A 1 kVA open transformer carries its 12-pole terminal strip above the core. We need the plate that bridges two earthed steel flanges and holds the strip; 2,000 a year.

Datum: midway between the flanges, on their top plane; x right, y rearward, in mm.

- Flanges: flat from 48 to 59 either side of y = 0, and to x = ±71. M3 threads at (±64, ±53). The rear pair can shift 1.5 in y.
- Strip: foot 136 x 28, centred at (0, -23). Its M3 screws, at (-64.5, -33) and (64.5, -13), reach 5.7 below the foot. Dead metal lies 3.4 below datum.
- Earth: an M4 screw at (48, 52) clamps a lug 8 wide, under a 9 washer, directly on the flange. The lug enters from the rear.
- Rating label: 96 x 16, at (0, -49).
- Live leads, up to 210 V, rise at y = -64. The plate must insulate.
- Loads: 1.2 Nm at any terminal screw; 4 N from the strip in transport.
- Cabinet air to 40 °C, occasional damp; the coil below reaches about 96 °C.

Both flanges lie on one level and the strip's foot is flat, so a flat sheet will do. Phenolic laminate puts no earthed surface beside the leads and stands the coil's heat. Routing and drilling it in one set-up needs no mould for 2,000 a year to repay.

The strip's screws set the thickness. Through 3 mm they end 5.7 - 3 = 2.7 mm below the board, 0.7 mm clear of the metal. Through 2 mm they would strike it. There is no flange under them, so two 4.2 mm holes take M3 broaching nuts. These sit 130 mm apart, so 1.2 Nm at a terminal puts only 1.2 / 0.13 = 9 N sideways on each.

The outline is 150 x 118 mm, reaching the outer edges of both flanges. Round 3.4 mm holes locate the front. The rear has slots 6 mm long, which give an M3 screw 1.5 mm of float each way.

A notch 16 mm wide and 15 mm deep, open to the rear, bares the flange for the earth lug. It leaves 3.5 mm around the washer, and no laminate is caught in the earth joint.

The part in build123d (millimetres):

```python
"""Terminal board."""

from build123d import *

STACK = 90
FACE = STACK / 2
FLANGE_L = 14
FLANGE_HOLE_Y = 8
EARTH_X = 48
BOARD_W, BOARD_T = 150, 3
BOARD_D = STACK + 2 * FLANGE_L  # it reaches the rear flange and is screwed there too
BOARD_SCREW_X, BOARD_SCREW_Y = 64, FACE + FLANGE_HOLE_Y
M3_CLEAR = 3.4
BOARD_SLOT_L = 6  # the rear screws' slots take up the scatter of stack and flanges
BOARD_NUT_HOLE = 4.2  # for M3 broaching nuts
EARTH_NOTCH = (16, 15, 4)  # width, depth, radius
STRIP_Y = -23
EAR_X = 64.5
EAR_Y = 10
BOARD_HOLES, BOARD_SLOTS = ([(i * BOARD_SCREW_X, j * BOARD_SCREW_Y) for i in (-1, 1)] for j in (-1, 1))
EAR_HOLES = [(i * EAR_X, STRIP_Y + i * EAR_Y) for i in (-1, 1)]

width, depth, radius = EARTH_NOTCH
with BuildPart() as board:
    with BuildSketch():
        Rectangle(BOARD_W, BOARD_D)
        with Locations((EARTH_X, BOARD_D / 2)):
            RectangleRounded(width, 2 * depth, radius, mode=Mode.SUBTRACT)
        with Locations(*BOARD_SLOTS):
            SlotOverall(BOARD_SLOT_L, M3_CLEAR, rotation=90, mode=Mode.SUBTRACT)
    extrude(amount=BOARD_T)
    with Locations(*BOARD_HOLES):
        Hole(M3_CLEAR / 2)
    with Locations(*EAR_HOLES):
        Hole(BOARD_NUT_HOLE / 2)

result = board.part
```
